We need a mount that lets a servo motor slide to tension its toothed belt. Take the motor's axis as datum.

The motor is 130 mm square, with a 110 mm spigot 4 mm long and a 14 mm flange drilled for four M8 screws on a 145 mm circle at 45°. Its pulley, 88 mm across the flanges, is already on the shaft when the motor goes in. The robot's frame has M8 threads at (±57, ±88) mm round an opening for the motor or its pulley. The belt runs within 18° of the y direction and needs ±4 mm of adjustment along its own line. At the drive's peak it pulls with about 650 N, 42 mm in front of the motor's flange. Two drives in each robot use this mount, so 300 a year.

A flat plate between motor and frame does the job. The motor is fixed to it, and the plate slides.

It is laser-cut from S355, 146 x 216 mm with 10 mm corners, and zinc-plated. Only the 110 mm spigot seat and the four M8 threads are milled. The seat goes right through, so the 88 mm pulley passes and the motor goes in complete. A thickness of 12 mm lets an M8 x 25 screw, through the 14 mm flange, hold in 11 mm of thread.

Four slots, 9 x 19 mm, lie over the frame's threads. They give ±5 mm along y, which is still ±4.8 mm along a belt that runs 18° off. Friction holds the setting: four M8 screws at about 15 kN each, with a coefficient of 0.15, resist 9 kN against the belt's 0.65 kN.

The model, in OpenSCAD:

```openscad
// Motor plate 130.

$fn = 240;

LEAD_IN = 0.5;
CLEAR_8 = 9;

// SERVO_130
servo_spigot = 110;
servo_bolt_r = 72.5;
servo_bolt = 8;
servo_plate = 140;
servo_slot = 88;

MOTOR_PLATE_T = 12;
SLOT_SPAN = 57;
SLOT_LENGTH = 19;

eps = 0.01;

module rectangle_rounded(x, y, r) {
    offset(r) square([x - 2 * r, y - 2 * r], center = true);
}

// A slot along y; its length is overall.
module slot(length, d) {
    hull()
        for (s = [-1, 1])
            translate([0, s * (length - d) / 2]) circle(d = d);
}

module through(d, depth) {
    translate([0, 0, -eps]) cylinder(d = d, h = depth + 2 * eps);
}

// A close bore with its lead-in.
module seat(d, depth) {
    rotate_extrude()
        polygon([
            [0, -eps],
            [d / 2 + LEAD_IN + eps, -eps],
            [d / 2, LEAD_IN],
            [d / 2, depth + eps],
            [0, depth + eps]
        ]);
}

module slot_places() {
    for (x = [-SLOT_SPAN, SLOT_SPAN], y = [-servo_slot, servo_slot])
        translate([x, y]) children();
}

module servo_holes() {
    for (k = [0:3])
        rotate([0, 0, 45 + 90 * k]) translate([servo_bolt_r, 0, 0]) children();
}

difference() {
    linear_extrude(height = MOTOR_PLATE_T)
        difference() {
            rectangle_rounded(servo_plate + 6, 2 * servo_slot + 40, 10);
            slot_places() slot(SLOT_LENGTH, CLEAR_8);
        }
    seat(servo_spigot, MOTOR_PLATE_T);
    servo_holes() through(servo_bolt, MOTOR_PLATE_T);
}
```
